This part houses the gears of a three-finger gripper and joins them to the drive. Datum: tool axis, front-plate joint z = 0, z toward the robot.

- Finger axes: radius 36 mm at 0/120/240°. Each has a 50 mm wheel at z 3–9 and a 26 mm bearing at z 8.5–16.5, with a 0.5 mm spring washer behind.
- Wheel stops: 5 mm pins at radius 18.5, same angles.
- Front plate: M3 screws at radius 26 (60/180/300°) and 64.5 (0/120/240°); 3 mm dowels at radius 32 (60/300°).
- Gearhead at z = 18: pilot 28 × 3.5; 3 mm pins, 4.2 long, at radius 21 (60/300°). Its 26 mm pinion enters from behind. M3 ties at radius 28 (45/165/285°).
- Barrel at z = 18: 75 outside, 61 bore; M3 threads at radius 33.5, every 60° from 30°; dowel at 180°.

Bearing load is 0.53 kN, or 1.6 kN if one finger jams. Stay within 150 mm diameter. Indoor use, 500 yearly.

The bearing axes must hold their distance from the pinion, so all gear-train seats are bored in one set-up. It is milled from 6061-T6 plate and anodised; 500 a year would not repay a casting tool, and a casting would need the same boring.

Three lobes of 31 mm radius follow the wheels and give a 134 mm body. The gear room has a radius of 28 mm, which leaves 3 mm walls. Only the bosses for the outer screws come closer, to 0.5 mm from the wheels' teeth.

The floor is 8 mm thick, to grip the stop pins and seat the bearings, with 1 mm left behind each seat. Outside the barrel it is pocketed to 2.5 mm to save mass, but keeps a 3 mm ring round each bearing.

The 28 mm centre bore takes the gearhead's pilot and lets the pinion through. The gearhead's pins enter radial slots of 3.06 × 3.6 mm, so the pilot alone centres it. A 1.5 mm spigot centres the barrel.

The part in CadQuery (millimetres):

```python
"""Gear housing. Origin on the joint with the face plate."""

from math import cos, hypot, radians, sin, tan
import cadquery as cq

FINGERS = 3
LOBES = [360 / FINGERS * k for k in range(FINGERS)]
VALLEYS = [a + 180 / FINGERS for a in LOBES]
HUB_OFFSET = 36
PITCH = {2.5: 0.45, 3: 0.5, 4: 0.7}
CLEAR = {2.5: 2.9, 3: 3.4, 4: 4.5, 6: 6.6}
SINK_D, SINK_DEPTH = 6, 3.2  # counterbore of a hidden M3 head
TAP_DEPTH, TAP_ROOM, REAM_ROOM, DRILL_POINT = 6.5, 1.5, 0.6, 140
DOWEL_D = 3
DOWEL_DEPTH = 4.5
REAM_STOCK = 0.2
PIN_GRIP = 0.01  # an m6 pin is pressed into a hole reamed this much under size, and slips into one at size
DOWEL_SLOT_L = 3.6
GEARHEAD_SLOT_W = DOWEL_D + 0.06
LEAD_IN, SMALL_LEAD_IN, EDGE_BREAK = 0.5, 0.3, 0.5
SPIGOT_PLAY = 0.04
FRONT_BEARING = (25, 37, 7)
REAR_BEARING = (10, 26, 8)
WAVE_T = 0.5
LOBE_R, BLEND_R, BODY_T, BARREL_D = 31, 10, 24, 75
PLATE_T, FLOOR_T = 6, 8
HOUSING_T = BODY_T - PLATE_T
ROOM_DEPTH = HOUSING_T - FLOOR_T
ROOM_R, ROOM_MIDDLE_R, ROOM_CORNER_R, SCREW_BOSS_R = 28, 21.5, 3.5, 3
FLOOR_POCKET_R, FLOOR_POCKET_DEPTH, REAR_BOSS_R = 25, 5.5, 16
OPENING_T = 1.5
BEARING_BOSS_Z = OPENING_T + FRONT_BEARING[2]
VALLEY_SCREW_R, LOBE_SCREW_R = 26, 64.5
PLATE_DOWEL_R = 32
BARREL_SCREW_R, BARREL_BORE = 33.5, 61
BODY_SPIGOT_H, BODY_SPIGOT_BORE, TIE_NOTCH_W = 1.5, 56, 8
WHEEL_W = 6
WHEEL_BOSS_H = 0.5
WHEEL_T = WHEEL_W + WHEEL_BOSS_H
WHEEL_RECESS_DEPTH = 1
WHEEL_WEB_T = WHEEL_T - WHEEL_RECESS_DEPTH
WHEEL_SEAT_T = WHEEL_WEB_T + WHEEL_BOSS_H
STOP_R = 17.5
STOP_D = 5
STOP_GRIP = 0.02
REAR_BEARING_Z = BEARING_BOSS_Z + WHEEL_SEAT_T
REAR_SEAT_Z = REAR_BEARING_Z + REAR_BEARING[2] + WAVE_T
GEARHEAD_DOWEL_R = 21
GEARHEAD_DOWEL_ANGLES = VALLEYS[::2]
GEARHEAD_PILOT_D = 28
MOTOR_SCREW_R = 28


def polar(r, angle):
    return r * cos(radians(angle)), r * sin(radians(angle))


def ring(r, angles):
    return [polar(r, a) for a in angles]


PLATE_SCREWS = ring(VALLEY_SCREW_R, VALLEYS) + ring(LOBE_SCREW_R, LOBES)
PLATE_DOWELS = ring(PLATE_DOWEL_R, VALLEYS[::2])
HUBS = ring(HUB_OFFSET, LOBES)
STOP_PINS = ring(HUB_OFFSET - STOP_R, LOBES)
BARREL_SCREW_ANGLES, BARREL_DOWEL_ANGLE = range(30, 360, 60), VALLEYS[1]
TIE_ANGLES = (45, 165, 285)
TIES = ring(MOTOR_SCREW_R, TIE_ANGLES)


def turned(points):
    """Half section (radius, height) revolved about z."""
    return cq.Workplane("XZ").polyline(points).close().revolve(360, (0, 0, 0), (0, 1, 0))


def blind_hole(d, depth, drill_d, drill_depth):
    """A tapped or reamed hole down from z = 0, with its deeper pilot hole and the drill's point."""
    point = drill_d / 2 / tan(radians(DRILL_POINT / 2))
    return turned([(0, 0), (d / 2, 0), (d / 2, -depth), (drill_d / 2, -depth), (drill_d / 2, -drill_depth), (0, -drill_depth - point)])


def tapped_hole(d, depth=TAP_DEPTH):
    return blind_hole(d, depth, d - PITCH[d], depth + TAP_ROOM)


def dowel_hole(depth=DOWEL_DEPTH, grip=0, d=DOWEL_D):
    return blind_hole(d - grip, depth, d - REAM_STOCK, depth + REAM_ROOM)


def facing_down(z, points):
    """Places on a face that looks toward -z."""
    return [cq.Location((x, y, z), (180, 0, 0)) for x, y in points]


def facing_up(z, points):
    return [cq.Location((x, y, z)) for x, y in points]


def copies(tool, places):
    return cq.Workplane().pushPoints(places).eachpoint(lambda loc: tool.val().moved(loc))


def body():
    return (
        cq.Workplane()
        .circle(BARREL_D / 2)
        .extrude(HOUSING_T)
        .polarArray(HUB_OFFSET, 0, 360, FINGERS)
        .circle(LOBE_R)
        .extrude(HOUSING_T)
        .edges("|Z")
        .filter(lambda e: hypot(e.Center().x, e.Center().y) < BARREL_D / 2 + 1)
        .fillet(BLEND_R)
        .faces(">Z")
        .edges()
        .chamfer(EDGE_BREAK)
    )


def gear_room():
    return (
        cq.Workplane()
        .circle(ROOM_MIDDLE_R)
        .extrude(ROOM_DEPTH)
        .polarArray(HUB_OFFSET, 0, 360, FINGERS)
        .circle(ROOM_R)
        .extrude(ROOM_DEPTH)
        .polarArray(LOBE_SCREW_R, 0, 360, FINGERS)
        .circle(SCREW_BOSS_R)
        .cutBlind(ROOM_DEPTH)
        .edges("|Z")
        .fillet(ROOM_CORNER_R)
    )


def floor_pocket():
    """Lightens the floor of the first lobe outside the barrel."""
    depth = ROOM_DEPTH + FLOOR_POCKET_DEPTH
    return (
        cq.Workplane(origin=(HUB_OFFSET, 0, 0))
        .circle(FLOOR_POCKET_R)
        .circle(REAR_BOSS_R)
        .extrude(depth)
        .cut(cq.Workplane().circle(BARREL_D / 2).extrude(depth))
        .edges("|Z")
        .filter(lambda e: abs(e.Center().y) > 1)
        .fillet(ROOM_CORNER_R)
    )


seat_r, seat_to, spigot_r, top = REAR_BEARING[1] / 2, REAR_SEAT_Z - PLATE_T, (BARREL_BORE - SPIGOT_PLAY) / 2, HOUSING_T + BODY_SPIGOT_H
pilot_r = GEARHEAD_PILOT_D / 2
room_floor = cq.Workplane(origin=(0, 0, ROOM_DEPTH))
barrel_face = cq.Workplane(origin=(0, 0, HOUSING_T))

housing = body().cut(gear_room())
pocket = floor_pocket()
for angle in LOBES:
    housing = housing.cut(pocket.rotate((0, 0, 0), (0, 0, 1), angle))

# spigot for the barrel and bore for the gearhead's pilot
housing = housing.union(
    turned([(BODY_SPIGOT_BORE / 2, HOUSING_T), (spigot_r, HOUSING_T), (spigot_r, top - LEAD_IN), (spigot_r - LEAD_IN, top), (BODY_SPIGOT_BORE / 2, top)])
)
# the spigot is notched at the drive's tie screws
housing = (
    housing.copyWorkplane(barrel_face)
    .polarArray(MOTOR_SCREW_R, TIE_ANGLES[0], 360, len(TIES))
    .rect(TIE_NOTCH_W, TIE_NOTCH_W)
    .cutBlind(BODY_SPIGOT_H)
)
housing = housing.cut(
    turned([(0, ROOM_DEPTH), (pilot_r, ROOM_DEPTH), (pilot_r, HOUSING_T - LEAD_IN), (pilot_r + LEAD_IN, HOUSING_T), (0, HOUSING_T)])
)
seat = turned([(0, ROOM_DEPTH), (seat_r + LEAD_IN, ROOM_DEPTH), (seat_r, ROOM_DEPTH + LEAD_IN), (seat_r, seat_to), (0, seat_to)])
housing = housing.cut(copies(seat, facing_up(0, HUBS)))

barrel_screws = ring(BARREL_SCREW_R, BARREL_SCREW_ANGLES)
housing = (
    housing.copyWorkplane(room_floor)
    .pushPoints(barrel_screws)
    .circle(SINK_D / 2)
    .cutBlind(SINK_DEPTH)
    .pushPoints(barrel_screws)
    .circle(CLEAR[3] / 2)
    .cutBlind(FLOOR_T)
    .pushPoints(STOP_PINS)
    .circle((STOP_D - STOP_GRIP) / 2)
    .cutBlind(FLOOR_T)
    .pushPoints(TIES)
    .circle(3 / 2)
    .cutBlind(FLOOR_T)
)
housing = housing.cut(copies(tapped_hole(3), facing_down(0, PLATE_SCREWS)))
housing = housing.cut(
    copies(
        dowel_hole(grip=PIN_GRIP),
        facing_down(0, PLATE_DOWELS) + facing_up(HOUSING_T, [polar(BARREL_SCREW_R, BARREL_DOWEL_ANGLE)]),
    )
)

# the pilot alone centres the gearhead, and its dowels clock it
for angle in GEARHEAD_DOWEL_ANGLES:
    x, y = polar(GEARHEAD_DOWEL_R, angle)
    housing = (
        housing.copyWorkplane(barrel_face)
        .pushPoints([(x, y)])
        .slot2D(DOWEL_SLOT_L, GEARHEAD_SLOT_W, angle)  # points at the gearhead's pilot
        .cutBlind(-DOWEL_DEPTH)
        .edges(cq.selectors.BoxSelector((x - 2.5, y - 2.5, HOUSING_T - 0.1), (x + 2.5, y + 2.5, HOUSING_T + 0.1)))
        .chamfer(SMALL_LEAD_IN)
    )

result = housing
```
